The motor's pinion drives this wheel, the first in a three-stage reducer running in oil. Distances are from the shoulder on its shaft.
- Pinion: 17 teeth, module 1.5, 20°, no shift, 72 mm away, covering −2 to 30.
- Peak torque at this wheel: 207 N m, in both directions.
- Shaft seat: 28.04 mm, with a key 8 wide standing 3 proud.
- At 30 begins a roller bearing. Its inner ring may be touched; its outer ring and the case wall, from 44 mm diameter outward, may not.
- The next shaft is 97.5 mm away and has a 66.4 mm pinion that passes beside this wheel.
- The wheel must not wander along the shaft.
- 60 needed a year.

With the pinion and centre distance given, 2 × 72 / 1.5 − 17 makes 79 teeth. The wheel is 121.5 over its tips, which leaves 3.5 mm to the pinion on the next shaft.

The toothed part is 25 wide. From there a nose of 40 diameter runs on to 30 and meets the bearing's inner ring. So the wheel is held between shoulder and bearing with no circlip, and its teeth stay 5 clear of the case wall.

A press fit of 0.04 on 28 mm holds some 500 N m at a friction of 0.12. Tolerances can take away more than half of that, so the key is there for the loose end of the fit.

At peak the teeth carry 3.5 kN. I make the wheel in 16MnCr5, turned, broached, hobbed, then case-hardened and ground, because module 1.5 teeth have little to wear away.

The part in CadQuery (millimetres):

```python
"""First gear."""

from math import acos, cos, pi, radians, sin, tan
import cadquery as cq

HIGH = (1.5, 17, 79, 0)
BACKLASH = 0.04  # of the module, off each tooth
ROOM = 62
SECOND_SEAT_D = 28
SECOND_SHOULDER = -32
HIGH_WHEEL_W = 25
HIGH_NOSE_D = 40
SECOND_KEY = (8, 7, 22, 4, 3.3)


def keyway(body, key, d, length):
    """Broaches the keyway into the +x side of a hub."""
    return body.cut(cq.Workplane().box(d / 2 + key[4], key[0], length, centered=(False, True, False)))


def wheel_of(stage):
    return stage[0], stage[2], -stage[3]


def tip_radius(module, teeth, shift):
    return module * (teeth / 2 + 1 + shift)


def cut_teeth(body, module, teeth, shift, width):
    """Hobs 20 degree involute teeth into a blank; a tooth stands on +x."""
    pressure = radians(20)
    base, tip = module * teeth / 2 * cos(pressure), tip_radius(module, teeth, shift)
    root = tip - 2.25 * module
    half_tooth = (pi / 2 + 2 * shift * tan(pressure) - BACKLASH) / teeth + tan(pressure) - pressure

    def flank(r, side):
        roll = acos(base / r)
        angle = pi / teeth - half_tooth + tan(roll) - roll
        return r * cos(angle), side * r * sin(angle)

    radii = [root + (tip + 0.3 * module - root) * (k / 4) ** 1.5 for k in range(5)]
    upper = [flank(r, 1) for r in radii]
    lower = [flank(r, -1) for r in reversed(radii)]
    gap = (
        cq.Workplane()
        .moveTo(*upper[0])
        .spline(upper[1:], includeCurrent=True)
        .lineTo(*lower[0])
        .spline(lower[1:], includeCurrent=True)
        .threePointArc((root, 0), upper[0])
        .close()
        .extrude(width)
        .val()
    )
    gaps = cq.Workplane().polarArray(0, 180 / teeth, 360, teeth).eachpoint(lambda loc: gap.moved(loc))
    return body.cut(gaps)


def gear_blank(gear, bore, width, nose_d, length):
    """A wheel from its shaft's shoulder to the bearing that its nose meets."""
    return (
        cq.Workplane()
        .circle(tip_radius(*gear))
        .extrude(width)
        .edges("%CIRCLE")
        .chamfer(0.5)
        .faces(">Z")
        .workplane()
        .circle(nose_d / 2)
        .extrude(length - width)
        .faces(">Z")
        .workplane()
        .hole(bore)
        .faces(">Z")
        .edges()
        .chamfer(0.5)
        .faces("<Z")
        .edges(cq.selectors.RadiusNthSelector(0))
        .chamfer(0.5)
    )


HIGH_HUB_L = ROOM + SECOND_SHOULDER

gear = gear_blank(wheel_of(HIGH), SECOND_SEAT_D, HIGH_WHEEL_W, HIGH_NOSE_D, HIGH_HUB_L)
gear = cut_teeth(gear, *wheel_of(HIGH), HIGH_WHEEL_W)
gear = keyway(gear, SECOND_KEY, SECOND_SEAT_D, HIGH_HUB_L)

result = gear
```
